A cartridge holder, a tube 54 mm in diameter, is held upright on a dispensing robot by a two-part clamp that the user opens by hand, and this is the moving front half. Seen from above with the tube's axis as datum, it hinges on a 4 mm pin 34 mm to the left and 3 mm behind, in a fork 5.2 mm wide, and closes with an M4 eye bolt that swings on a matching pin 34 mm to the right and reaches 27 mm in front of the axis, where a thumb nut pulls with about 600 N. The holder with its equipment weighs about 2 kg, and 300 straps are needed a year.

Held at one side and pulled at the other, the strap presses the tube with about twice the nut's 600 N. That is ample for 2 kg, so the section can stay slim: 5.5 mm thick and 14 mm high. In plain tension it carries 600/77 = 8 MPa, and about 24 MPa beside the hinge pin's hole.

I mill it from a 6061 block. The inner face is bored to the tube's 54 mm, so the strap lies on it all round the front instead of bending across it.

At the left the strap thins to a 5 mm tongue with a 4.1 mm hole, which turns in the fork with 0.1 mm each side. At the right a lug 9 mm deep has an open slot 4.5 mm wide. The user loosens the nut and swings the bolt out sideways, and nothing comes off to get lost.

The model, in build123d:

```python
"""Clamp strap."""

from build123d import *

PZ = (0, 0, 1)
SIDES = (-1, 1)
CUT = Mode.SUBTRACT
HOLDER_D = 54
CLAMP_T = 14
CLAMP_R = 32.5
CLAMP_PIN = (34, 3)
CLAMP_LUG = -13


def at(point, axis=PZ, x_dir=None):
    """A place whose z points along axis."""
    return Plane(origin=point, x_dir=x_dir, z_dir=axis).location


def grid(xs, ys, z, axis=PZ):
    return [at((x, y, z), axis) for x in xs for y in ys]


def both(v, centre=0):
    return centre - v, centre + v


PIN_SEATS = grid(both(CLAMP_PIN[0]), [CLAMP_PIN[1]], CLAMP_T / 2)


def block(xs, ys, zs, mode=Mode.ADD):
    with Locations((sum(xs) / 2, sum(ys) / 2, sum(zs) / 2)):
        Box(*(abs(b - a) for a, b in (xs, ys, zs)), mode=mode)


def patch(xs, ys, radius=0, mode=Mode.ADD):
    with Locations((sum(xs) / 2, sum(ys) / 2)):
        size = abs(xs[1] - xs[0]), abs(ys[1] - ys[0])
        RectangleRounded(*size, radius, mode=mode) if radius else Rectangle(*size, mode=mode)


def rod(d, zs, places=(Pos(),), mode=Mode.ADD):
    with Locations(*[p * Pos(0, 0, sum(zs) / 2) for p in places]):
        Cylinder(d / 2, abs(zs[1] - zs[0]), mode=mode)


def outline(corners):
    """A sketch through corners (x, y) or (x, y, radius)."""
    with BuildSketch() as shape:
        Polygon(*[c[:2] for c in corners], align=None)
        for c in corners:
            if len(c) > 2:
                fillet(shape.vertices().sort_by_distance((*c[:2], 0))[0], c[2])
    return shape.sketch if shape.sketch.faces()[0].normal_at().Z > 0 else Sketch([-shape.sketch.faces()[0]])


pin_x, pin_y = CLAMP_PIN
with BuildPart() as strap:
    with BuildSketch():
        Circle(CLAMP_R)
        patch((pin_x - 5.5, 50), (-50, CLAMP_LUG), 2, CUT)
        patch((0, pin_x + 5), (CLAMP_LUG, -4))
        add(outline([(-pin_x - 4.5, pin_y + 4.5, 4), (-pin_x - 4.5, -6, 4), (-20, -24), (-20, pin_y + 4.5)]))
        patch((-pin_x + 4.5, 50), (-4, 50), mode=CUT)
        patch((-50, 0), (pin_y + 4.5, 50), mode=CUT)
        Circle(HOLDER_D / 2, mode=CUT)
    extrude(amount=CLAMP_T / 2, both=True)
    for s in SIDES:  # the tongue
        block((-50, 0), (-4, 50), (s * 2.5, s * CLAMP_T), CUT)
    block((pin_x - 2.5, 50), (CLAMP_LUG, 0), both(2.25), CUT)  # the swing bolt drops in here
    rod(4.1, (-CLAMP_T, 0), PIN_SEATS[:1], CUT)

result = strap.part
```
